Two of these run across the suction frame, one 175 mm above its centre and one 175 mm below. One design should serve both places. Distances are from the rail's middle.

Four 60 mm square rungs join the rails at 175 and 470 mm on either side, and a 410 mm square plate braces the middle. A 50 mm square steel slider goes into each end to carry the outer pads, and draws out by up to 150 mm for wide panes. An M8 bolt, put in from below at 560 mm, locks it. Pushed in, the slider's welded end plate stands at 622 mm.

The outer pads load each end with up to 2.5 kN square to the frame, as far out as 810 mm. Rain and site dirt. 400 a year.

A slider that telescopes inside calls for a hollow section, so I use sawn and drilled S355 tube, 60 × 60 × 4 mm. Its 52 mm inside gives the slider 1 mm on each side, and its faces match the rungs for welding.

Beyond the middle plate the rail is a cantilever: 2.5 kN × (810 − 205) mm = 1.5 kN·m. The section has about 14.5 cm³, so it sees about 105 MPa.

It is 1,232 mm long. Each end stops at 616 mm, 6 mm short of the slider's end plate and clear of its weld.

The 9 mm lock holes at 560 mm go through both opposite walls. The bolt can then enter from below whichever way up the rail is welded, so top and bottom rails are the same piece. Two 9 mm vent holes, 85 mm from the middle, go through one wall only.

The part in build123d (millimetres):

```python
"""Rail."""

from math import radians, sin, tan
from build123d import *

TUBE = (60, 60, 4)
RAIL_HALF = 616
LOCK_BOLT_X = 560
VENT_X = 85
Y = Vector(0, 1, 0)
SIDES = (-1, 1)


def upward(sides):
    face = Face(Wire(sides))
    return face if face.normal_at().Z > 0 else -face


def outline(*corners):
    """A sketch through corners (x, y) or (x, y, radius)."""
    points, turns = [Vector(*c[:2]) for c in corners], []
    for k, (corner, p) in enumerate(zip(corners, points)):
        a, b = (points[k - 1] - p).normalized(), (points[(k + 1) % len(points)] - p).normalized()
        r, half = corner[2] if len(corner) > 2 else 0, radians(a.get_angle(b)) / 2
        turns.append((p + a * (r / tan(half)), p + (a + b).normalized() * (r / sin(half) - r), p + b * (r / tan(half))) if r else (p,))
    sides = []
    for turn, following in zip(turns, turns[1:] + turns[:1]):
        if len(turn) == 3:
            sides.append(Edge.make_three_point_arc(*turn))
        if (turn[-1] - following[0]).length > 1e-6:
            sides.append(Edge.make_line(turn[-1], following[0]))
    return upward(sides)


def oblong(w, h, r=0, centre=(0, 0)):
    return outline(*[(centre[0] + sx * w / 2, centre[1] + sy * h / 2, r) for sx, sy in ((-1, -1), (1, -1), (1, 1), (-1, 1))])


def tube_section(w, h, wall, r=None):
    """A hollow section. Unless it is given, the corners' outside radius is twice the wall, EN 10219."""
    r = r or 2 * wall
    return Face(oblong(w, h, r).outer_wire(), [oblong(w - 2 * wall, h - 2 * wall, r - wall).outer_wire()])


def bore(d, start, way, depth):
    add(Solid.make_cylinder(d / 2, depth, Plane(start, z_dir=way)), mode=Mode.SUBTRACT)


def cross_hole(d, centre, way, across):
    bore(d, Vector(centre) - way * (across / 2), way, across)


with BuildPart() as p:
    extrude(Plane.YZ * tube_section(*TUBE), RAIL_HALF, both=True)
    for s in SIDES:
        cross_hole(9, (s * LOCK_BOLT_X, 0, 0), Y, TUBE[0])
        bore(9, (s * VENT_X, -TUBE[0] / 2, 0), Y, TUBE[2])

result = p.part
```
